At the motor end of a linear axis (400 a year) this piece holds the screw's fixed bearings, locates the motor plate (x=0) and carries two buffers and the cover; y is from the centreline, z from the bed's sole. It stands at z=10 over M5 threads at x=52 and 94, y=±28.5, with 5 mm dowels at x=73; the plate's 4 mm dowels are at y=±39, z=34, the 32 mm bearings at x=81 to 101, z=50.5, behind a 28x4 seal, their 44 mm square retainer at x=103 with M4 on a 33 square, the M6 buffers at x=23.5, y=±39, z=53, and the cover's M4 screws at x=28.5, y=±33, z=86.5. A 40 mm coupling, tightened from above, fills x=0 to 66; the carriage comes to x=40 as a tunnel 64 wide, roofed at z=74, its guide blocks to x=29 outside y=±37; thrust is 2,040 N, a crash 6.2 kN on the buffers.

Bearings, motor plate, buffers and cover all take their place from this piece, so it is one block of 6061-T6, milled in four set-ups. The bearing seat and the seal's seat are bored in the same one.

Two cheeks stand 54 mm apart and leave the coupling open from above. At their inner ends, posts 13 mm thick rise to take the buffers' studs and carry ledges for the cover; a niche under each ledge makes room for buffer and guide block.

The foot is 88 mm wide at the motor end, then narrows to 70, which clears the blocks by 2 mm a side. The bearing boss is 44 mm square: 6 mm of wall round the bearings, and 1.5 mm under the tunnel's roof. A step from 32 to 28 mm stops the outer rings.

A crash tips the foot with 6.2 kN x 43 mm = 267 N m. The long foot keeps this to about 1.1 kN on each of the furthest screws.

The part in build123d (millimetres):

```python
"""Bearing housing. Carries the fixed bearings, locates the motor plate, and holds the near buffers and the cover"""

import math
from build123d import *

PITCH = {3: 0.5, 4: 0.7, 5: 0.8, 6: 1, 8: 1.25}  # ISO 261 coarse
TAP_DRILL = {3: 2.5, 4: 3.3, 5: 4.2, 6: 5, 8: 6.8}
CLEAR = {3: 3.4, 4: 4.5, 5: 5.5, 6: 6.6, 8: 9}  # ISO 273 medium
COUNTERBORE = {4: 8, 5: 10, 6: 11, 8: 14}
DRILL_POINT, TAP_RUNOUT, REAM_STOCK, REAM_RUNOUT = 118, 3, 0.2, 1  # degrees, pitches, mm, mm
PIN_END_PLAY = 0.5  # dowels are captive between two blind holes
LEAD_IN = 0.5  # chamfer at the mouth of a seat
OVERTRAVEL = 8
HOME_X = 124.5  # middle of the carriage
AXIS_Z = 50.5
BASE_L = 1825
BASE_W = 170
SIDE_Y = BASE_W / 2
FLOOR_Z = 10
LIP_Z = 77
COVER_SCREW_XS = (28.5, BASE_L - 2)
COVER_SCREW_Y = 33
RIB_Z = 86.5
PLATE_PIN_D, PLATE_PIN_L, PLATE_PIN_IN, PLATE_PIN_Y, PLATE_PIN_Z = 4, 12, 5, 39, 34
SHOULDER_X = 107
BEARING_D = 32
BEARING_W = 9
SPACER_T = 2
COLLAR_L = 6
SEAL_D = 28
SEAL_SEAT = 4.5
SEAL_EYE = 24
PAIR_X1 = SHOULDER_X - COLLAR_L
PAIR_X0 = PAIR_X1 - 2 * BEARING_W - SPACER_T
LEG_L = 136
RETAINER_TAP = 11.5
BUFFER_D = 20
BUFFER_L = 25
BUFFER_Y, BUFFER_Z = 39, 53
FOOT_Y, HEEL_Y, FOOT_Z, FOOT_SEAT_Z = 35, 44, 26, 21.5
CHEEK_Y0, CHEEK_Y1, CHEEK_Z, CORNER_R = 27, BUFFER_Y + BUFFER_D / 2, 46, 8.5
NEAR_CHEEK_X = HOME_X - LEG_L / 2 - OVERTRAVEL - BUFFER_L
POST_L = 13  # carries a buffer and, on its ledge, the cover
NEAR_LEDGE_X, NICHE_Y, NICHE_R = COVER_SCREW_XS[0] + POST_L / 2, 23, 10.5
RETAINER_SPIGOT = 2
RETAINER_HOLES = 33
BOSS_X0, BOSS_X1, BOSS_W = PAIR_X0 - COLLAR_L, PAIR_X1 + RETAINER_SPIGOT, 44
BOSS_Z = AXIS_Z + BOSS_W / 2
HOUSING_SCREW_XS, HOUSING_SCREW_Y = (52, 94), 28.5
HOUSING_SCREWS = [(x, s * HOUSING_SCREW_Y) for x in HOUSING_SCREW_XS for s in (-1, 1)]
HOUSING_PINS = [(sum(HOUSING_SCREW_XS) / 2, s * HOUSING_SCREW_Y) for s in (-1, 1)]
HOUSING_PIN_D, HOUSING_PIN_L, HOUSING_PIN_IN = 5, 12, 5
LOW = (Align.CENTER, Align.CENTER, Align.MIN)
SIDES = (-1, 1)
UP = (0, 0, 1)
DOWN = (0, 0, -1)
AHEAD = (1, 0, 0)
BACK = (-1, 0, 0)


def facing(way, x, y, z):
    """A place whose z axis points that way, out of the work."""
    return Plane(origin=(x, y, z), z_dir=way).location


def on_axis(x):
    """A place on the screw's axis: z along the travel, y up."""
    return Plane(origin=(x, 0, AXIS_Z), x_dir=(0, 1, 0), z_dir=AHEAD).location


def blind_hole(d, deep, core=None, beyond=0):
    """What a drill takes out below z = 0: d wide for deep, then the core size for a little more, then its point."""
    r = (core or d) / 2
    step = [(r, -deep), (r, -deep - beyond)] if core else []
    with BuildPart() as hole:
        with BuildSketch(Plane.XZ):
            Polygon((0, 0), (d / 2, 0), (d / 2, -deep), *step, (0, -deep - beyond - r / math.tan(math.radians(DRILL_POINT / 2))), align=None)
        revolve(axis=Axis.Z)
    return hole.part


def tapped(d, deep, pitches=TAP_RUNOUT):
    return blind_hole(d, deep, TAP_DRILL[d], pitches * PITCH[d])


def reamed(d, deep):
    return blind_hole(d, deep, d - REAM_STOCK, REAM_RUNOUT)


def foot_outline(heel, step, toe):
    """A housing's sole: wide from heel to step, then narrow, where the guide blocks pass it."""
    half = [(heel, HEEL_Y), (step, HEEL_Y), (step, FOOT_Y), (toe, FOOT_Y)]
    with BuildSketch(Plane.XY.offset(FLOOR_Z)) as foot:
        Polygon(*half, *[(x, -y) for x, y in reversed(half)], align=None)
        fillet([v for v in foot.vertices() if math.dist((v.X, abs(v.Y)), (step, FOOT_Y)) < 0.01], CORNER_R)
    return foot.sketch


with BuildPart() as housing:
    extrude(foot_outline(0, NEAR_CHEEK_X, BOSS_X1), amount=FOOT_Z - FLOOR_Z, dir=UP)
    with Locations(*[(0, s * (CHEEK_Y0 + CHEEK_Y1) / 2, FOOT_Z) for s in SIDES]):  # a cheek and a post each side of the coupling
        with Locations((NEAR_CHEEK_X / 2, 0)):
            Box(NEAR_CHEEK_X, CHEEK_Y1 - CHEEK_Y0, CHEEK_Z - FOOT_Z, align=LOW)
        with Locations((NEAR_CHEEK_X - POST_L, 0)):
            Box(POST_L + NEAR_LEDGE_X - NEAR_CHEEK_X, CHEEK_Y1 - CHEEK_Y0, RIB_Z - FOOT_Z, align=(Align.MIN, Align.CENTER, Align.MIN))
    with BuildSketch(Plane.YZ.offset(NEAR_CHEEK_X)):  # a niche for buffer and block under each ledge
        with Locations(*[(s * (NICHE_Y + SIDE_Y) / 2, (FOOT_Z + LIP_Z) / 2) for s in SIDES]):
            RectangleRounded(SIDE_Y - NICHE_Y, LIP_Z - FOOT_Z, NICHE_R)
    extrude(amount=NEAR_LEDGE_X - NEAR_CHEEK_X, mode=Mode.SUBTRACT)
    with Locations(((BOSS_X0 + BOSS_X1) / 2, 0, FOOT_Z)):
        Box(BOSS_X1 - BOSS_X0, BOSS_W, BOSS_Z - FOOT_Z, align=LOW)
    with Locations(on_axis(BOSS_X1)):
        Hole(BEARING_D / 2, BOSS_X1 - PAIR_X0)  # housing seat 7002, H7
        CounterBoreHole(SEAL_EYE / 2, SEAL_D / 2, BOSS_X1 - PAIR_X0 + SEAL_SEAT, BOSS_X1 - BOSS_X0)  # the seal's seat, H8
    chamfer(housing.edges().filter_by(GeomType.CIRCLE).sort_by(Axis.X)[-1], LEAD_IN)
    with Locations(on_axis(BOSS_X1)):
        with GridLocations(RETAINER_HOLES, RETAINER_HOLES, 2, 2):
            add(tapped(4, RETAINER_TAP), mode=Mode.SUBTRACT)
    with Locations(*[(x, y, FOOT_Z) for x, y in HOUSING_SCREWS]):
        CounterBoreHole(CLEAR[5] / 2, COUNTERBORE[5] / 2, FOOT_Z - FOOT_SEAT_Z)
    with Locations(*[facing(DOWN, x, y, FLOOR_Z) for x, y in HOUSING_PINS]):
        add(reamed(HOUSING_PIN_D, HOUSING_PIN_L - HOUSING_PIN_IN + PIN_END_PLAY), mode=Mode.SUBTRACT)
    with Locations(*[facing(BACK, 0, s * PLATE_PIN_Y, PLATE_PIN_Z) for s in SIDES]):
        add(reamed(PLATE_PIN_D, PLATE_PIN_L - PLATE_PIN_IN), mode=Mode.SUBTRACT)
    with Locations(*[facing(AHEAD, NEAR_CHEEK_X, s * BUFFER_Y, BUFFER_Z) for s in SIDES]):  # M6 through the post
        Hole(6 / 2, POST_L)
    with Locations(*[(COVER_SCREW_XS[0], s * COVER_SCREW_Y, RIB_Z) for s in SIDES]):  # M4 through the ledge
        Hole(4 / 2, RIB_Z - BOSS_Z)

result = housing.part
```
